If a child blocks the arm of our toy robot, the shoulder has to slip. You have the sliding half of that clutch; the fixed half, in nylon, will copy the face you choose. Datum: the plane where the two faces mesh.

It slides on a greased nylon sleeve with a core about 9 mm thick and four splines, 2 mm wide and reaching 7 mm from the axis, that widen by 0.6 degrees a side away from the datum. The sleeve ends 0.5 mm past the datum, toward the fixed half. A 17.4 mm coil spring of 1.2 mm wire pushes with 10 N at 12 mm behind the datum and can give 1.6 mm more. There is room for 27 mm across as far as 6.5 mm behind the datum; from there back a screw post stands 9.5 mm from the axis, which leaves 19 mm.

Slip should start between 0.07 and 0.2 N m for friction of 0.1 to 0.3. The shaft swings only 45 degrees, and within one swing a displaced arm must drop back into its old place. Stops in the body hold the arm 4 degrees below that swing and 2 degrees above it, and the shaft turns on against them. We build 80,000 a year.

A plain friction disc would slip but never find its place again, so the face has teeth. Their pitch must be less than the 45 degree swing; twelve teeth give 30 degrees. An arm that is one tooth out meets a stop, and the shaft turns on until 4 degrees at most are left. The crest lies at 15 degrees, so by then the teeth are over it and slide home.

The flanks rise at 30 degrees, on a ring 22 mm across and 3.3 mm wide. At a friction of 0.2, on flanks and splines alike, the teeth lift at 10 / (1.14 − 0.29) = 11.8 N. At 9.35 mm mean radius that is 0.11 N m. The same sum gives about 0.07 at 0.1 and 0.18 at 0.3, inside the range. Steeper flanks would raise the slip and its spread.

The tips are cut flat, so two such faces part after about 1.3 mm, within the spring's 1.6 mm.

I mould it in acetal, which slides well on greased nylon. The body is 12 mm long to guide it on the splines, with 0.1 mm of play and slots that follow their taper. Its 11.6 mm bore leaves a ring at the back for the spring.

The model, in build123d:

```python
"""Clutch dog. Slides on the sleeve's greased splines, pressed outward by 10 N. The teeth lift it at 0.11 N m (0.07 at a friction of 0.1, 0.18 at 0.3)."""

import math
from build123d import *

DRAFT = 0.6
SHAFT_HEX = 46
HUB_HALF = 14
CLUTCH_X = 47
CLUTCH_R = 11
CLUTCH_TEETH = 12
TOOTH_WIDE = 3.3
TOOTH_FLANK = 30
DOG_LONG = 12
DOG_BORE = 11.6
SLEEVE_END = SHAFT_HEX + 1.5
SPLINES = 4
SPLINE_R = 7
SPLINE_WIDE = 2
SPLINE_PLAY = 0.1
SPRING_D = 17.4
SPRING_X = HUB_HALF + 2
CUT = Mode.SUBTRACT


def tan(degrees):
    return math.tan(math.radians(degrees))


def rod(d, start, end, draft=DRAFT):
    """A round boss or hole, d across at start, that widens toward end by its draft."""
    start, end = Vector(start), Vector(end)
    plane, long = Plane(start, z_dir=end - start), (end - start).length
    return Solid.make_cone(d / 2, d / 2 + long * tan(draft), long, plane) if draft else Solid.make_cylinder(d / 2, long, plane)


def slab(xs, ys, zs, along="y", draft=0):
    """A rib or pocket between these limits, which hold at the first limit along that axis; toward the second it widens by its draft."""
    spans, k = (xs, ys, zs), "xyz".index(along)
    start, end = spans[k]
    a, b = (abs(spans[(k + i) % 3][1] - spans[(k + i) % 3][0]) for i in (1, 2))
    way, across = (Vector([float(i == j % 3) for i in range(3)]) for j in (k, k + 1))
    way *= math.copysign(1, end - start)
    foot = Vector([start if i == k else sum(spans[i]) / 2 for i in range(3)])
    plane, grow = Plane(foot, x_dir=across, z_dir=across.cross(way)), abs(end - start) * tan(draft)
    return Solid.make_wedge(a, abs(end - start), b, -grow, -grow, a + grow, b + grow, Plane(plane.from_local_coords((-a / 2, 0, -b / 2)), plane.x_dir, plane.z_dir))


def around(middle, half):
    return middle - half, middle + half


def turned(*corners):
    """A body of revolution about z; a third number rounds that corner of its profile."""
    with BuildPart() as part:
        with BuildSketch(Plane.XZ) as profile:
            Polygon(*(c[:2] for c in corners), align=None)
            for r, z, *radius in corners:
                if radius:
                    fillet(profile.vertices().sort_by_distance((r, z, 0))[0], radius[0])
        revolve(axis=Axis.Z)
    return part.part


def face_teeth(phase):
    """A disc whose ring of V teeth looks along +z; all flanks run to the centre, so that two rings mesh fully."""
    pitch, far, inner = 360 / CLUTCH_TEETH, CLUTCH_R + 1, CLUTCH_R - TOOTH_WIDE
    flank, rise = far * tan(pitch / 2) * 0.95, tan(pitch / 2) * tan(TOOTH_FLANK) / 2
    with BuildPart() as ring:
        add(turned((0, -3.5), (CLUTCH_R, -3.5), (CLUTCH_R - 0.05, 0.75 * rise * CLUTCH_R), (inner + 0.05, 0.75 * rise * inner), (inner, -1.3), (0, -1.3)))
        mouth = Wire.make_polygon([(far, 0, -rise * far), (far, flank, 0.9 * rise * far), (far, -flank, 0.9 * rise * far)])
        with PolarLocations(0, CLUTCH_TEETH, phase + pitch / 2):
            add(Solid.make_loft([mouth, mouth.transform_geometry(Matrix([[0.5 * (i == k) for k in range(4)] for i in range(3)]))], ruled=True).moved(Pos(0, 0, -0.01)), mode=CUT)
    return ring.part


def splines(play=0):
    with BuildPart() as keys:
        with PolarLocations(0, SPLINES):
            add(slab((0, SPLINE_R + play), around(0, SPLINE_WIDE / 2 + play), (SLEEVE_END, SPRING_X - 1), "z", DRAFT))
    return keys.part


with BuildPart() as dog:
    add(face_teeth(0))
    add(rod(SPRING_D + 0.3, (0, 0, -DOG_LONG), (0, 0, -3)))
    add([rod(DOG_BORE, (0, 0, 0), (0, 0, -DOG_LONG - 1)), splines(SPLINE_PLAY).moved(Pos(0, 0, -CLUTCH_X))], mode=CUT)

result = dog.part
```
